The steel lid of our bench instrument lies on the upper edge of the cabinet walls and is held from the side. I need the piece that joins lid to wall, four per instrument, 800 a year.

Take the lid's underside as zero. The lid is 1.5 mm steel. The wall is also 1.5 mm, with a 4 mm hole for an M3 screw centred 11.5 mm below zero. The screw comes from outside, and nobody can reach behind the wall once the lid is on. Leave 0.4 mm between your part and the wall's inner face. The fitter lowers the lid blind, so the part must find its own way past the wall's edge. Wiring starts 35 mm below zero.

Someone will lift the 12 kg instrument by its lid. Count on two of the four pieces carrying it, 60 N each, along the wall. The air is acid.

The fitter has access from outside only, so the thread must be captive. I bend an angle from 1.5 mm DC01, the lid's own steel, so that it spot welds to the lid and is powder coated with it.

The foot is 16 mm long and 14 wide, which leaves a flat of 13 mm beyond the bend for the weld. The leg goes down 20 mm and has a 4.2 mm hole, 11.5 below the lid, for an M3 clinch nut. Below the leg a 7 mm tab leans inward by 20°. Its tip stands 2.6 mm in from the leg's outer face, so the lid centres itself as it drops. The whole piece ends 27.6 mm down, above the wiring.

When the lid is lifted, 60 N act 8.75 mm from the middle of the weld flat. That is 525 N mm on a section of 14 × 1.5 mm, or 100 MPa. DC01 yields at 140 or more.

The model, in build123d:

```python
"""Top lug. Its origin is where the outer face of its leg meets the top's underside."""

import math
from build123d import *

UP = (0, 0, 1)
DOWN = (0, 0, -1)
LEFT = (-1, 0, 0)
RIGHT = (1, 0, 0)


def at(point, normal=UP):
    """A place on a face, with z pointing out of it."""
    return Plane(origin=point, z_dir=normal).location


def polar(radius, angle, centre=(0, 0)):
    return centre[0] + radius * math.cos(math.radians(angle)), centre[1] + radius * math.sin(math.radians(angle))


CLINCH = {3: (6.3, 1.5, 4.2), 4: (7.9, 2, 5.4)}  # across, high, hole
SHEET = 1.5
TAB_ANGLE = 20
TAB_L = 7
TAB_W = 14
TOP_LUG, TOP_LUG_HOLE = (16, TAB_W, 20), at((0, 0, -11.5), LEFT)


def pierce(places, d, reach=10):
    """Through holes in what lies within reach of each place."""
    with Locations(*places):
        Hole(d / 2, reach)


def flange(start, end, up, height, t=SHEET):
    """A square flange. Its bend begins on the line from start to end on the sheet's inner face, to whose right it lies."""
    along = Vector(end) - Vector(start)
    out = along.normalized().cross(Vector(up))
    with BuildSketch(Plane(start, x_dir=out, z_dir=out.cross(Vector(up)))) as section:
        with BuildLine():
            RadiusArc((0, -t), (2 * t, t), -2 * t)
            Polyline((2 * t, t), (2 * t, height - t), (t, height - t), (t, t))
            RadiusArc((t, t), (0, 0), t)
            Line((0, 0), (0, -t))
        make_face()
    extrude(section.sketch, along.length, dir=along.normalized())


def lead_in_tab(root, way, inward):
    """A tab that goes on from a flange's edge and leans inward. Its root is the middle of that edge, on the outer face."""
    centre, reach = (0, 2 * SHEET), Vector(polar(TAB_L, TAB_ANGLE))
    outer, inner = (Vector(polar(r, TAB_ANGLE - 90, centre)) for r in (2 * SHEET, SHEET))
    with BuildSketch(Plane(root, x_dir=way, z_dir=Vector(way).cross(Vector(inward)))) as section:
        with BuildLine():
            RadiusArc((0, 0), outer, -2 * SHEET)
            Polyline(outer, outer + reach, inner + reach, inner)
            RadiusArc(inner, (0, SHEET), SHEET)
            Line((0, SHEET), (0, 0))
        make_face()
    extrude(section.sketch, TAB_W / 2, both=True)


def outline(x0, x1, y0, y1, left=0, right=0, z=0):
    """A rectangle whose left and right corners are rounded."""
    with BuildSketch(Plane.XY.offset(z)) as plan:
        with Locations((x0, y0)):
            Rectangle(x1 - x0, y1 - y0, align=Align.MIN)
        for end, radius in ((0, left), (-1, right)):
            if radius:
                fillet(plan.vertices().group_by(Axis.X)[end], radius)
    return plan.sketch


length, width, height = TOP_LUG
with BuildPart() as lug:
    extrude(outline(2 * SHEET, length, -width / 2, width / 2, right=2), -SHEET)
    flange((2 * SHEET, -width / 2, -SHEET), (2 * SHEET, width / 2, -SHEET), DOWN, height)
    lead_in_tab((0, 0, -height), DOWN, RIGHT)
    pierce([TOP_LUG_HOLE], CLINCH[3][2], 2 * SHEET)

result = lug.part
```
